A hollow shaft joins motor, gear input and brake in a robot joint. Positions run from the gear end of the shaft, z = 0.

- Gear input cam: bore 40 mm over z = 0 to 4, four M3 screws on a 33 mm circle.
- Shaft seal 40 × 47 × 4 at z = 5.2.
- Two ball bearings 40 × 52 × 7, at z = 10.8 and 61. A spring pushes the front one toward the motor.
- Motor rotor: bore 51 mm, z = 20.8 to 58.8.
- Brake hub: z = 68 to 75, bore 39 mm with two flats 37 apart.
- Encoder hub: bore 36 mm, then thread M35 × 0.75, ending at z = 83.5. It is also the nut for hub and rear bearing.
- Inside: a 20 mm tube passes through, in a seal 20 × 26 × 4 at z = 0 and a bearing 20 × 27 × 4 at z = 70.5.
- Torque 5.1 N m peak, up to 3600 rpm, grease at the gear end.
- Quantity: 1,800 a year.

Torque is small; fits and order of assembly shape this shaft. It steps down from a 55 mm collar toward both ends. The rotor slides on from the rear and stops at the collar, and the front bearing comes from the front.

42CrMo4 is turned, induction hardened under the seal lip, and ground at the bearing seats. The journals are 40.01 mm for a light press. A 43.5 mm shoulder stops each bearing, and the encoder's nut clamps the rear one against it.

The rotor sits on two 7 mm lands, with a relief between them that saves weight and close turning. Two flats drive the brake hub without a key. Four M3 threads, 7 mm deep, hold the cam: 5.1 / 0.0165 / 4 = 77 N each.

The bore is 24 mm, clearing the 20 mm tube by 2 mm all round. It opens to 26 for the seal and 27 for the small bearing. The wall at the thread relief is 3.3 mm.

CAD program (build123d, mm):

```python
"""Arm motor shaft. Its gear end, the brief's z = 0, lies at z = 53 here."""

from build123d import *

FIT = 0.04  # play of pilots and bonded seats, taken off the shaft
PRESS = 0.01  # interference of a bearing on a ground seat, k5 and N6
SLIDE = 0.02  # play of a bought ring in its H7 bore, or on its seat
LEAD = 0.5  # lead-in chamfer
PITCH = {2: 0.4, 2.5: 0.45, 3: 0.5, 4: 0.7, 5: 0.8, 6: 1, 8: 1.25, 10: 1.5, 12: 1.75, 20: 1.5}
ARM, WRIST = SIZES = 0, 1
ROLLER_WIDTH = (16, 12)
ROLLER_RECESS = (3, 1.5)
GEAR_LENGTH = (44, 33.5)
CAM_SCREW, CAM_SCREW_LENGTH, CAM_CIRCLE, CAM_SCREWS = (3, 2.5), (12, 8), (33, 20.5), 4
CAM_RECESS, CAM_WEB = (4, 2), (6, 3.5)
CORD_ROOM = 1.2
SHAFT_SEAL_WIDTH = 4
SEAL_LIP = 0.8
TUBE_SEAL = (26, 16)
TUBE_SEAL_WIDTH = (4, 3)
STACK = (36, 10)
ROTOR_BORE = (51, 33)
ROTOR_LAND = (7, 4)
MAGNET_OVERHANG = 1
BEARING_BORE = (40, 25)
BEARING_WIDTH = 7
BEARING_LIP, BEARING_PLAY, BEARING_PROUD, WAVE_SPRING, ROTOR_COLLAR = 1.3, 0.1, 2, 0.8, (3, 2)
SHAFT_BORE, SHAFT_TAIL, SHAFT_FLATS, SHAFT_PILOT, SHAFT_THREAD, SHAFT_PITCH = (24, 14), (39, 24.5), (37, 23), (36, 22.5), (35, 22), 0.75
TUBE_BEARING_OD = (27, 18)
TUBE_BEARING_WIDTH = 4
BRAKE_LENGTH = (17, 13)
HUB_LENGTH = (7, 4.6)
RING_WIDTH = 2.5
RING_THREAD = 4
RING_RELIEF = 1.2
READ_GAP = 0.5
OUTPUT_HUB_LENGTH = 11
RING_SETTING = 0.7
CARRIER = 4


def both(level):
    return tuple(level(j) for j in SIZES)


Z_CUP = both(lambda j: ROLLER_WIDTH[j] - ROLLER_RECESS[j])
Z_CAN = both(lambda j: Z_CUP[j] + GEAR_LENGTH[j])
Z_SHAFT = both(lambda j: Z_CAN[j] - CAM_RECESS[j])
Z_SEAL = both(lambda j: Z_CAN[j] + CORD_ROOM)
Z_SPRING = both(lambda j: Z_SEAL[j] + SHAFT_SEAL_WIDTH + SEAL_LIP)
Z_FRONT_BEARING = both(lambda j: Z_SPRING[j] + WAVE_SPRING)
Z_ROTOR = both(lambda j: Z_FRONT_BEARING[j] + BEARING_WIDTH + ROTOR_COLLAR[j])
Z_STACK = both(lambda j: Z_ROTOR[j] + MAGNET_OVERHANG)
Z_ROTOR_END = both(lambda j: Z_STACK[j] + STACK[j] + MAGNET_OVERHANG)
Z_REAR_BEARING = both(lambda j: Z_ROTOR_END[j] + 0.8 + BEARING_LIP + BEARING_PLAY)
Z_HUB = both(lambda j: Z_REAR_BEARING[j] + BEARING_WIDTH)
Z_TAIL = both(lambda j: Z_HUB[j] - 0.3)
Z_HUB_TOP = both(lambda j: Z_HUB[j] + HUB_LENGTH[j])
Z_BRAKE = both(lambda j: Z_HUB[j] - BEARING_PROUD)
Z_CARRIER = both(lambda j: Z_BRAKE[j] + BRAKE_LENGTH[j])
Z_READER = both(lambda j: Z_CARRIER[j] + CARRIER)
Z_TRACK = both(lambda j: Z_READER[j] - READ_GAP)
Z_RING = both(lambda j: Z_TRACK[j] - RING_WIDTH)
Z_SHAFT_END = both(lambda j: Z_RING[j] - 0.5)
Z_SHAFT_STEP = both(lambda j: Z_SHAFT_END[j] - RING_THREAD - RING_RELIEF)
Z_TUBE_BEARING = both(lambda j: Z_TRACK[j] - OUTPUT_HUB_LENGTH - RING_SETTING - 0.3 - TUBE_BEARING_WIDTH)
Z_TUBE_SEAT = both(lambda j: Z_TUBE_BEARING[j] + TUBE_BEARING_WIDTH + 0.5)
UP = (Align.CENTER, Align.CENTER, Align.MIN)
DOWN = (Align.CENTER, Align.CENTER, Align.MAX)
CUT = Mode.SUBTRACT


def half_section(*corners):
    """The half section of a round piece through (diameter, z) corners; a third number chamfers that corner."""
    flat = [Vector(c[0] / 2, c[1]) for c in corners]
    points = []
    for k, corner in enumerate(corners):
        sides = (flat[k - 1], flat[(k + 1) % len(flat)]) if len(corner) > 2 else ()
        points += [flat[k] + (side - flat[k]).normalized() * corner[2] for side in sides] or [flat[k]]
    with BuildSketch(Plane.XZ) as section:
        Polygon(*[(p.X, p.Y) for p in points], align=None)
    return section.sketch


def annulus(outer, inner, z=0):
    with BuildSketch(Plane.XY.offset(z)) as ring:
        Circle(outer / 2)
        Circle(inner / 2, mode=CUT)
    return ring.sketch


def circle_of(count, diameter, z, start=0, down=False):
    """Places round a bolt circle, looking up or down."""
    return [Rot(0, 0, start + k * 360 / count) * Pos(diameter / 2, 0, z) * Rot(180 * down, 0, 0) for k in range(count)]


def drilled(thread, depth):
    """How deep the tap drill goes under a blind thread."""
    return depth + 2 * PITCH[thread]


def tapped(thread, depth):
    """Blind tapped holes at the current places."""
    Cylinder(thread / 2, depth, align=DOWN, mode=CUT)
    Cylinder((thread - PITCH[thread]) / 2, drilled(thread, depth), align=DOWN, mode=CUT)


def relief(thread, pitch):
    return thread - 1.6 * pitch


def ring_thread(thread, pitch, step, end):
    """Corners of the relief and the fine thread that take an encoder ring."""
    start = step + RING_RELIEF
    return (relief(thread, pitch), step), (relief(thread, pitch), start), (thread, start), (thread, end, 0.8 * pitch)


def cam_thread(j):
    return CAM_SCREW_LENGTH[j] - CAM_WEB[j] + 1


j = ARM
stock = 0

journal, shoulder, seat = BEARING_BORE[j] + PRESS + 2 * stock, BEARING_BORE[j] + 3.5, ROTOR_BORE[j] - FIT
front, rear, seal = Z_FRONT_BEARING[j] + BEARING_WIDTH, Z_REAR_BEARING[j], Z_SHAFT[j] + TUBE_SEAL_WIDTH[j]
tail, tail_end, pilot = SHAFT_TAIL[j] - FIT, Z_HUB_TOP[j] - 0.3, SHAFT_PILOT[j] - SLIDE + 2 * stock
bore, mouth, pocket = TUBE_BEARING_OD[j] - PRESS - 2 * stock, TUBE_BEARING_OD[j] + 0.2, Z_TUBE_BEARING[j]
with BuildPart() as shaft:
    revolve(half_section((TUBE_SEAL[j], Z_SHAFT[j], 0.3), (journal, Z_SHAFT[j], LEAD), (journal, front), (shoulder, front), (shoulder, front + 0.6), (seat + 4, front + 0.6),
                         (seat + 4, Z_ROTOR[j]), (seat, Z_ROTOR[j]), (seat, Z_ROTOR_END[j], LEAD), (shoulder, Z_ROTOR_END[j]), (shoulder, rear), (journal, rear),
                         (journal, Z_TAIL[j] - LEAD), (tail, Z_TAIL[j]), (tail, tail_end, 0.3), (pilot, tail_end), (pilot, Z_SHAFT_STEP[j]),
                         *ring_thread(SHAFT_THREAD[j], SHAFT_PITCH, Z_SHAFT_STEP[j], Z_SHAFT_END[j]), (mouth, Z_SHAFT_END[j], 0.3), (mouth, Z_TUBE_SEAT[j] + LEAD),
                         (bore, Z_TUBE_SEAT[j]), (bore, pocket), (TUBE_BEARING_OD[j] - 2, pocket),
                         (TUBE_BEARING_OD[j] - 2, pocket - 1), (SHAFT_BORE[j], pocket - 1), (SHAFT_BORE[j], seal), (TUBE_SEAL[j], seal)))
    extrude(annulus(seat + 1, shoulder, Z_ROTOR[j] + ROTOR_LAND[j]), Z_ROTOR_END[j] - Z_ROTOR[j] - 2 * ROTOR_LAND[j], mode=CUT)  # the rotor sits on two lands
    with Locations(*circle_of(2, SHAFT_FLATS[j] - FIT + 4, Z_TAIL[j])):  # two flats drive the brake's hub
        Box(4, SHAFT_TAIL[j], HUB_LENGTH[j], align=UP, mode=CUT)
    with Locations(*circle_of(CAM_SCREWS, CAM_CIRCLE[j], Z_SHAFT[j], down=True)):
        tapped(CAM_SCREW[j], cam_thread(j))

result = shaft.part
```
